This is the cloth that drives a wind rover: 37 N in a 10 m/s wind, over about half a square metre. Ten a year, in strong sun and blown sand.

Datum: middle of the hub axis, x along it, z up. The cloth fills a closed hoop of 4 mm tube whose centre line passes (0, 375), (±432.5, 269), (±568.5, 48), (±512, −81), (±298, −171) and (±25, −190). A tape folded round the hoop is sewn to both faces of the cloth and reaches 11 mm inward from the hoop's centre.

Sixteen cable ties, 4.8 × 1.1 mm, hold hoop and hem to bows 13 mm outside the hoop. Each strap passes through the cloth 14 mm inside the hoop's centre. On the upper bow they stand at x −430, −275, −130, 10, 88, 160, 290, 420, 510 and 570; on the lower one at −460, −365, 305, 345, 445 and 480.

The pressure is only 37 / 0.53 = 70 Pa, so a light cloth will do: coated ripstop nylon 0.1 mm thick. Its woven grid stops a thorn hole from running. A laser cuts outline and slots in one pass without a die, and the heat seals the edges, so nothing frays.

The edge lies 4 mm inside the hoop's centre. It stays clear of the tube, and 7 mm of cloth is left between the leaves of the tape for sewing. The cloth comes out 1,129 mm wide and 557 high, with a short straight edge at the bottom.

Each tie gets a slot of 8 × 2 mm, which passes the 4.8 × 1.1 strap easily. The slots begin 3 mm beyond the tape, clear of its stitches. They are turned to follow the bow at each tie, so no strap has to twist.

CAD program (FreeCAD, mm):

```python
"""Sail, laid flat from the hub axis's middle: x as in the brief, the brief's z along y, the thickness along z."""

import math
import FreeCAD as App
import Part
from FreeCAD import Vector

YOKE_X = 576
BOW_INSET = 5.5
CROWN, SHOULDER, FLANK = (0, 388, 0), (440, 280, 35), (YOKE_X + BOW_INSET, 48, 90)
BILGE, KEEL = (300, -184, 172), (25, -203, 180)
FOOT_INSET, FOOT_Z, FOOT_SLOPE, FOOT_RUN = 10, -13, 130, 100
HOOP_INSET = 13
SAIL_T = 0.1
TIE_REACH = 27
TIE_SLOT = (8, 2)
TAILED_TIES = (-130, 10, 88, 160, 290)
UPPER_TIES = (-430, -275, 420, 510, 570)
LOWER_TIES = (-460, -365, 305, 345, 445, 480)


def node(x, z, slope, along=0):
    """The point so far along a station's heading, and that heading."""
    angle = math.radians(slope)
    heading = Vector(math.cos(angle), -math.sin(angle), 0)
    return Vector(x, z, 0) + heading * along, heading


def faired(nodes):
    """Two tangent arcs lead from one node to the next."""
    out = nodes[:1]
    for (p, t), (q, u) in zip(nodes, nodes[1:]):
        chord, spread = q - p, 2 * (1 - t.dot(u))
        lead = chord.dot(t + u)
        leg = (math.sqrt(lead ** 2 + spread * chord.dot(chord)) - lead) / spread
        a, b = p + t * leg, q - u * leg
        out.append(((a + b) * 0.5, (b - a).normalize()))
        out.append((q, u))
    return out


def both_halves(half):
    """A line that is the same when mirrored about x = 0."""
    other = [(Vector(-p.x, p.y, 0), Vector(t.x, -t.y, 0)) for p, t in reversed(half)]
    return other + half


def backward(nodes):
    return [(p, t * -1) for p, t in reversed(nodes)]


def tangent_arc(p, t, q):
    """The arc that leaves p along t and ends at q."""
    chord = q - p
    length = chord.Length
    direction = chord * (1 / length)
    cosine = t.dot(direction)
    middle = (p + q) * 0.5 + (t - direction * cosine) * (length / 2 / (1 + cosine))
    return Part.Arc(p, middle, q).toShape()


def place_on(nodes, x):
    """The place where a bow passes x, with its own x along the bow."""
    for (p, t), (q, u) in zip(nodes, nodes[1:]):
        if p.x <= x <= q.x:
            circle = tangent_arc(p, t, q).Curve
            centre = circle.Center
            run = x - centre.x
            rise = math.sqrt(circle.Radius ** 2 - run ** 2)
            if p.y + q.y < 2 * centre.y:
                rise = -rise
            angle = -math.degrees(math.atan(run / rise))
            return App.Placement(Vector(x, centre.y + rise, 0), App.Rotation(Vector(0, 0, 1), angle))
    raise ValueError("The bow does not pass x = %g" % x)


FOOT = (YOKE_X + FOOT_INSET, FOOT_Z, FOOT_SLOPE)
# One arc spans the crown, so the crown itself is no node
UPPER_RIM = faired([node(*s) for s in (CROWN, SHOULDER, FLANK)])[1:]
LOWER_RIM = faired([node(*FOOT, along=FOOT_RUN), node(*BILGE), node(*KEEL)])


def upper_bow_nodes():
    return both_halves(UPPER_RIM)


def lower_bow_nodes():
    return both_halves(backward(LOWER_RIM))


def rim_nodes(inset):
    """The sail's oval so far inside the bows, left open at the bottom."""
    half = UPPER_RIM + faired([UPPER_RIM[-1], LOWER_RIM[0]])[1:-1] + LOWER_RIM
    return both_halves([(p + Vector(t.y, -t.x, 0) * inset, t) for p, t in half])


HALF_TURN = App.Placement(Vector(0, 0, 0), App.Rotation(Vector(0, 0, 1), 180))
TAILED_TIE_PLACES = [place_on(upper_bow_nodes(), x) for x in TAILED_TIES]
TIE_PLACES = [place_on(upper_bow_nodes(), x) for x in UPPER_TIES] + [place_on(lower_bow_nodes(), x) * HALF_TURN for x in LOWER_TIES]


def tie_slot(place):
    """The cutter for a tie's slot, inward of the bow."""
    length, width = TIE_SLOT
    r = width / 2
    x = length / 2 - r
    y = -TIE_REACH - r
    wire = Part.Wire([
        Part.LineSegment(Vector(-x, y - r, 0), Vector(x, y - r, 0)).toShape(),
        Part.Arc(Vector(x, y - r, 0), Vector(x + r, y, 0), Vector(x, y + r, 0)).toShape(),
        Part.LineSegment(Vector(x, y + r, 0), Vector(-x, y + r, 0)).toShape(),
        Part.Arc(Vector(-x, y + r, 0), Vector(-x - r, y, 0), Vector(-x, y - r, 0)).toShape(),
    ])
    return Part.Face(wire).extrude(Vector(0, 0, SAIL_T)).transformed(place.toMatrix())


def sail_outline():
    """The cloth in the flat."""
    nodes = rim_nodes(HOOP_INSET + 4)
    edges = [tangent_arc(p, t, q) for (p, t), (q, u) in zip(nodes, nodes[1:])]
    edges.append(Part.LineSegment(nodes[-1][0], nodes[0][0]).toShape())
    return Part.Face(Part.Wire(edges))


sail = sail_outline().extrude(Vector(0, 0, SAIL_T))
# A slot for each tie
sail = sail.cut([tie_slot(place) for place in TAILED_TIE_PLACES + TIE_PLACES])

result = sail
Part.show(result)
```
